- Brings the light of a status lamp through the wall of a robot gripper, so that people in front can see it.
- Wall: curved, 34.5 mm radius inside and 37.5 mm outside. A 3.5 mm round hole runs through it radially.
- Lamp: 3 mm, inside the wall, on the hole's axis and facing outward.
- It should finish about flush outside, and a knock from the front must not push it in.
- IP40: the hole must be closed.
- Indoors, no load; 800 a year.

A short clear plug does this. It is turned from acrylic rod, since the shape is round throughout and 800 a year hardly asks for a mould.

The shank is 3.4 mm in diameter, which leaves 0.05 mm a side in the hole for adhesive. The bond closes the hole and is what holds the pipe against a push from the front. A collar 4.5 mm across and 1 mm long stops against the inside of the wall, so the pipe goes in from within to a fixed depth and can't fall out.

The shank is 3.1 mm long. The collar's rim touches the curved wall slightly inside its 34.5 mm radius, so the outer end finishes within 0.1 mm of the surface. A 0.3 mm chamfer there leads the pipe into its hole. The flat inner end, wider than the lamp, faces it directly.

The part in build123d (millimetres):

```python
"""Light pipe."""

from build123d import *

LEAD_IN = 0.3
BASE_R = 37.5
LAMP_D = 3.5
LAMP_COLLAR = (4.5, 1)
BAY_R = 34.5


def turned(profile):
    """The section of a turned piece from (diameter, z) points."""
    return Plane.XZ * Face(Wire.make_polygon([(d / 2, z) for d, z in profile]))


def light_pipe_profile():
    (collar_d, collar_l), wall = LAMP_COLLAR, BASE_R - BAY_R
    d = LAMP_D - 0.1  # room for the adhesive
    return [(0, -collar_l), (collar_d, -collar_l), (collar_d, 0), (d, 0), (d, wall + 0.1 - LEAD_IN), (d - 2 * LEAD_IN, wall + 0.1), (0, wall + 0.1)]


with BuildPart() as pipe:
    revolve(turned(light_pipe_profile()), Axis.Z)

result = pipe.part
```
